- What it does: takes up the play between a robot's square leg and the welded post that the leg slides into, on all four faces.
- Leg: 50 mm square outside. Post: 52 mm square inside as drawn, but welding moves it.
- Datum: the post's lower mouth. The leg reaches 326 mm up into the post.
- Two round sleeves, 13 mm outside and as long as the leg and two shims together, cross the leg in one direction, 186 and 296 mm above the mouth. An M8 bolt through each clamps the post's walls onto the leg.
- Load: a bending moment of 270 N m at the mouth, in either direction, from a push of 349 N on the wheel at the ground, 774 mm lower.
- The joint must not rattle or fret, and sees rain.
- Eight per robot, 96 a year, each set matched to its post.

Since every post comes out of welding a little different, the thickness has to be chosen at assembly. Flat laser-cut 5052 sheet allows that: one outline, cut from stock between 0.3 and 1.5 mm. The nominal 0.8 mm on each face makes the leg 51.6 mm, which leaves 0.4 mm in all to slide it in. With other sheet on the two faces that the sleeves cross, the sleeves are cut to suit.

The bolts then draw the post's walls onto those two faces. On the other two the gap stays, and friction has to keep the leg from rattling: at 20 N m an M8 bolt pulls about 12 kN, of which bending the walls in takes some 4. Gripping on two faces with a friction of 0.2, each bolt holds 2 × 0.2 × 8 000 = 3 200 N. As drawn that is too little: the push at the ground loads the lower bolt with 349 × (774 + 296) / 110 = 3 395 N, and the leg can slip in its gap. So one of the two shims under the bolts must be of 1.0 mm sheet. That leaves 0.2 mm between those faces, bending the walls takes 2 kN, and each bolt holds 2 × 0.2 × 10 000 = 4 000 N.

The shim is 320 × 44 mm. The length uses nearly all of the overlap, so the push, 327 N m about the shim's middle, presses with only 327 000 / (44 × 320² / 6) + 349 / (44 × 320) = 0.46 MPa at the lower end. The width stays 3 mm clear of the leg's edges, away from the post's inner corners.

Both sleeve holes are 13.5 mm, for 0.25 mm of play all round. The sleeves cross only two of the faces, but all four shims get the holes, so there is one part to cut and none to mix up. They are glued to the leg before it goes in.

The model, in CadQuery:

```python
"""Leg shim. The origin is the middle of its inner face, 162 mm above the post's mouth; x runs up the leg, z out from it."""

import cadquery as cq

ROOF_Z = 1160  # top of the plate on the post, above the ground
PLATE_T = 8
POST_L = 378
POST_FOOT = ROOF_Z - PLATE_T - POST_L
LEG = 50
LEG_BOLTS_Z = (960, 1070)
SHIM_W, SHIM_L, SHIM_T = 44, 320, 0.8  # on all four faces of a leg in its post; the sheet is picked, 0.3 to 1.5, to suit the bore as welded
SHIM_Z = POST_FOOT + SHIM_L / 2 + 2
LEG_SLEEVE = (13, 8.5, LEG + 2 * SHIM_T)  # carries a bolt's pull through the hollow leg

shim = (
    cq.Workplane("XY")
    .box(SHIM_L, SHIM_W, SHIM_T, centered=(True, True, False))
    .edges("|Z")
    .fillet(4)
    .faces(">Z")
    .workplane(origin=(0, 0, 0))
    .pushPoints([(z - SHIM_Z, 0) for z in LEG_BOLTS_Z])
    .hole(LEG_SLEEVE[0] + 2 * 0.25)
)

result = shim
```
